- Keeps splashed water out where a lift-off outdoor cover sits over the upright end wall of a hull.
- Datum: the cover's inner roof surface at the centre line; y sideways, z up, mm.
- The cover's inside is flat to y ±250, then slopes down 22.5 to y ±267.6.
- The wall's edge follows that shape 2 mm inside it along the flat top; down the slopes the gap grows to 3.1 mm at their lower end. The edge ends at y ±265.9, 25.7 below the datum. The gap may vary a little with welding and paint.
- The wall's inner face is flat and free for at least 15 mm below its straight top edge. Under the slopes it is free only down to the side walls' ledges, which meet it about 22.4 below the datum on the front wall and 27.5 on the rear wall.
- The cover comes down from above and is taken off for repairs; the seal stays on the wall.
- Two walls per robot, 200 seals a year.

A strip laid on the wall's thin edge would have almost nothing to stick to. I put the seal on the wall's flat inner face and let it stand over the edge. It is one flat piece of 3 mm self-adhesive foam, laser-cut as a shallow inverted U, so there are no joints at the corners where water would enter.

The outer edge is cut 1.2 mm larger than the cover's inside. Foam standing 3.2 mm over the wall is therefore pressed to 2 mm, a little over a third, which leaves room for the gap to vary. Down the slopes the gap widens, and at their lower end 4.3 mm is pressed to 3.1 mm, a little over a quarter. Below the cover's surface the band is 10 mm wide, so about 8 mm of it sticks to the wall, and about 7 mm at the slopes' lower end.

The legs follow the slope down to 0.6 mm short of its lower end, then run 5 mm straight down. Legs that stop with the slope leave the last 3.8 mm of the edge's height open at each corner of the rear wall, and splashed water can get in there. These end 26.9 mm below the datum, 1.2 mm past the end of the edge and 0.6 mm above the rear wall's ledges. Below the slopes the cover's sides go straight down, and at the end of the edge they press 2.8 mm of foam to 1.7 mm. The front wall's ledges lie higher. There the fitter snips each leg to the ledge's shape before sticking the seal on, so that the leg rests on it: about 4.5 mm comes off the leg's inner side, running out to nothing at its outer side, where the ledge bends down into the side wall. A straight cut would leave the last 3.3 mm of the edge's height open. So one seal serves both walls.

CAD program (build123d, mm):

```python
"""Shell seal, drawn flat: x is the brief's y (sideways), y is the brief's z (up), and z runs through the foam."""

import math
from build123d import *

HULL = 3.04
HALF = 260
WALL_Y = HALF + 2 * HULL  # outside of the upper walls
SEAL_PRESS = 1.2
SEAL_T = 3
SEAL_H = 10
SEAL_LEG = 5  # straight end of each leg, past the end of the rear wall's edge; trimmed to the ledge on the front wall
ROOF_HALF = 250
CHAMFER_H = 22.5
SHELL_GAP = 1.5
SHELL_Y = WALL_Y + SHELL_GAP  # inside of the shell
CHAMFER_W = math.hypot(SHELL_Y - ROOF_HALF, CHAMFER_H)


def under_shell(inset, drop):
    """The sideways place (the brief's y) of a point that lies drop below the roof and inset inside the shell's chamfer."""
    return ROOF_HALF + (drop * (SHELL_Y - ROOF_HALF) - inset * CHAMFER_W) / CHAMFER_H


def outline(points, plane=Plane.XY, radius=0):
    """A closed outline as a face, its corners rounded."""
    face = Face(Wire.make_polygon([plane.from_local_coords(p) for p in points]))
    face = face if face.normal_at().dot(plane.z_dir) > 0 else -face
    return face.fillet_2d(radius, face.vertices()) if radius else face


# what stands over an end wall's edge is squeezed by a third; y = 0 is the roof's inside
foot = CHAMFER_H - 0.6
side = [(under_shell(inset, drop), -drop) for inset, drop in ((-SEAL_PRESS, -SEAL_PRESS), (-SEAL_PRESS, foot), (SEAL_H, foot), (SEAL_H, SEAL_H))]
side[2:2] = [(y, z - SEAL_LEG) for y, z in side[1:3]]  # the leg runs on straight down
with BuildPart() as seal:
    extrude(outline(side + [(-y, z) for y, z in side[::-1]]), SEAL_T)

result = seal.part
```
